To zero the first axis of an industrial arm, a fitter pushes a gauge with two parallel 5 mm pins into one hole on the fixed base ring and one on the turret. This part carries the turret's hole.

- It sits on a milled vertical pad on the turret's front. The pad is 87 mm wide and 21.5 high, from 10.5 below to 11 above its centre line. The part may overhang its ends by a few millimetres.
- Datum: the pad's centre. The hole must lie on the centre line, 14 mm to the robot's left, square to the pad. That is 36.5 mm above the ring's hole. The pad stands 298 mm in front of the axis, and the arm reaches 2,750 mm.
- The pin needs at least 7 mm of guidance.
- The pad is iron and can be drilled and tapped.
- The only load is the gauge, pushed by hand. Nothing may stand out where it could catch a sleeve.
- Factory dust and splashes; 300 a year.

Only one hole matters here, so a flat piece of S235 is enough, cut by laser and then drilled and reamed. The laser's own edge would not guide a gauge pin.

The plate is 88 x 21 mm, which leaves 0.5 mm over the pad's height. At 7.94 mm thick it guides the pin over nearly 8 mm, and the 5 mm hole goes right through, so the reamer has somewhere to run out.

Three M5 screws stand in a row at -28, 0 and +28 mm. The reamed hole lies midway between two of them, with 6.5 mm of steel to each counterbore. The heads are sunk 5 mm, flush with the face, and still leave 2.9 mm under them. The corners have a 3 mm radius. Paint keeps rust off, except in the reamed hole: a coat there would keep the pin out, so the hole is plugged for painting and then greased.

The screws alone would not fix the plate's place. In their 5.5 mm holes they let it shift 0.25 mm each way, which turns the zero by 0.05 degrees, or 2.3 mm at the arm's full reach, and may keep the gauge from going in. So the screws stay loose until the turret is on the ring and has been measured to stand at zero; the gauge is then pushed into both holes, and the screws are tightened. Two 3.8 mm holes, 38 mm to either side of the middle, then guide a drill 12 mm deep into the pad. They are reamed to 4 mm through steel and iron, and each takes a hardened dowel 4 x 16, driven just below the face. That leaves 3 mm of steel to the nearest counterbore and 3.5 mm of iron to the pad's end.

A plate that has been taken off goes back on its dowels and needs no new setting. Only a new plate must be set with the gauge again. The old dowels are first drawn out of the pad with pliers; once the new plate is tight, its holes and the pad's are drilled out together to 4.8 mm and reamed to 5 mm for thicker dowels.

The part in build123d (millimetres):

```python
"""Zero plate, drawn lying flat. The origin is the pad's centre; x points up on the robot, y to the robot's right and z out of the pad."""

import math
from dataclasses import dataclass, replace
from build123d import *

PITCH = {3: 0.5, 4: 0.7, 5: 0.8, 6: 1, 8: 1.25, 10: 1.5, 12: 1.75, 16: 2}  # ISO 261 coarse
CLEARANCE = {3: 3.4, 4: 4.5, 5: 5.5, 6: 6.6, 8: 9, 10: 11, 12: 13.5, 16: 17.5}  # ISO 273 medium
COUNTERBORE = {5: 10, 6: 11, 8: 15, 10: 18, 12: 20, 16: 26}


def on_x(x, way=1, y=0, z=0):
    """A face that looks along x; its own x points up."""
    return Plane((x, y, z), x_dir=(0, 0, 1), z_dir=(way, 0, 0))


def on_z(z, way=1, x=0, y=0):
    return Plane((x, y, z), x_dir=(1, 0, 0), z_dir=(0, 0, way))


@dataclass(frozen=True)
class Holes:
    """Like holes in one face. A tapped hole has its thread to depth, and is drilled three pitches deeper."""
    plane: Plane
    points: tuple
    d: float
    depth: float
    pitch: float = 0
    sink_d: float = 0
    sink: float = 0
    flat: bool = False
    reamed: bool = False
    run_on: float = 0  # how far the drill goes past the reamer

    @property
    def drill(self):
        core = self.d - self.pitch - (0.2 if self.d <= 13 else 0.5) * self.reamed
        return round(core + 0.01, 1) if core <= 13 else round(2 * core) / 2

    @property
    def drilled(self):
        return self.depth + (1.7 if self.flat else 3) * self.pitch + self.run_on

    @property
    def point(self):
        return 0 if self.flat else 0.3 * self.drill

    @property
    def places(self):
        return [self.plane.location * Pos(*p) for p in self.points]

    @property
    def section(self):
        mouth = [(self.sink_d / 2, 0), (self.sink_d / 2, -self.sink), (self.d / 2, -self.sink)] if self.sink else [(self.d / 2, 0)]
        core = [(self.drill / 2, -self.depth), (self.drill / 2, -self.drilled)] if self.drilled > self.depth else []
        return [(0, 0), *mouth, (self.d / 2, -self.depth), *core, (0, -self.drilled - self.point)]

    @property
    def threads(self):
        return [dict(male=False, d=self.d, pitch=self.pitch, **{"from": list(p.position), "to": list((p * Pos(0, 0, -self.depth)).position)}) for p in self.places]

    def at(self, place):
        return replace(self, plane=Plane(place * self.plane.location))


def tapped(plane, points, m, depth):
    return Holes(plane, tuple(points), m, depth, PITCH[m])


def zero_hole(plane):
    """Each joint has one in both its links. They stand parallel at the axis's zero, and a gauge with two pins then goes in."""
    return Holes(plane, ((0, 0),), 5, 8, reamed=True)


@dataclass(frozen=True)
class Bolts:
    """Socket screws through one piece into another. The plane is the joint face and looks toward the heads."""
    plane: Plane
    points: tuple
    m: int
    length: float
    grip: float
    sink: float = 0

    @property
    def clear(self):
        through = self.grip + self.sink
        return Holes(self.plane.offset(through), self.points, CLEARANCE[self.m], through + 0.5, sink_d=COUNTERBORE.get(self.m, 0), sink=self.sink)

    @property
    def tapped(self):
        return tapped(self.plane, self.points, self.m, math.ceil(self.length - self.grip + 1.5 * PITCH[self.m]))

    @property
    def places(self):
        return [self.plane.location * Pos(*p, self.grip) for p in self.points]

    def at(self, place):
        return replace(self, plane=Plane(place * self.plane.location))


ZERO_1_Y = 14
ZERO_FACE, ZERO_PLATE, ZERO_PLATE_T = on_x(298, 1, 0, 307.5), (21, 88), 7.94  # the plate that carries the turret's zero hole
ZERO_BOLTS = Bolts(ZERO_FACE, ((0, -28), (0, 0), (0, 28)), 5, 12, ZERO_PLATE_T - 5, 5)
ZERO_PINS, ZERO_PIN_DRILL = ((0, -38), (0, 38)), 3.8  # once the plate is set, they are drilled on into the pad and reamed to 4 for dowels


def outline(points, plane=Plane.XY):
    """A flat face through corner points."""
    with BuildSketch(plane) as sketch:
        with BuildLine():
            Polyline(*points, close=True)
        make_face()
    return sketch.sketch


def turn(points, plane=Plane.XY):
    """Revolves a half section of (radius, height) about a plane's normal."""
    with BuildPart(mode=Mode.PRIVATE) as solid:
        revolve(outline(points, Plane.XZ), Axis.Z)
    return plane * solid.part


def cut(*features):
    """Cuts holes and seats out of the piece that is being built."""
    for feature in features:
        tool = turn(feature.section)
        add([place * tool for place in feature.places], mode=Mode.SUBTRACT)


def zero_plate_outline():
    with BuildSketch(mode=Mode.PRIVATE) as sketch:
        RectangleRounded(*ZERO_PLATE, 3)
    return sketch.sketch


ZERO_PLATE_HOLES = (ZERO_BOLTS.clear.at(ZERO_FACE.location.inverse()), replace(zero_hole(on_z(ZERO_PLATE_T, 1, 0, -ZERO_1_Y)), depth=ZERO_PLATE_T + 1, run_on=1),
                    Holes(on_z(ZERO_PLATE_T), ZERO_PINS, ZERO_PIN_DRILL, ZERO_PLATE_T + 1))

with BuildPart() as plate:
    extrude(zero_plate_outline(), ZERO_PLATE_T)
    cut(*ZERO_PLATE_HOLES)

result = plate.part
```
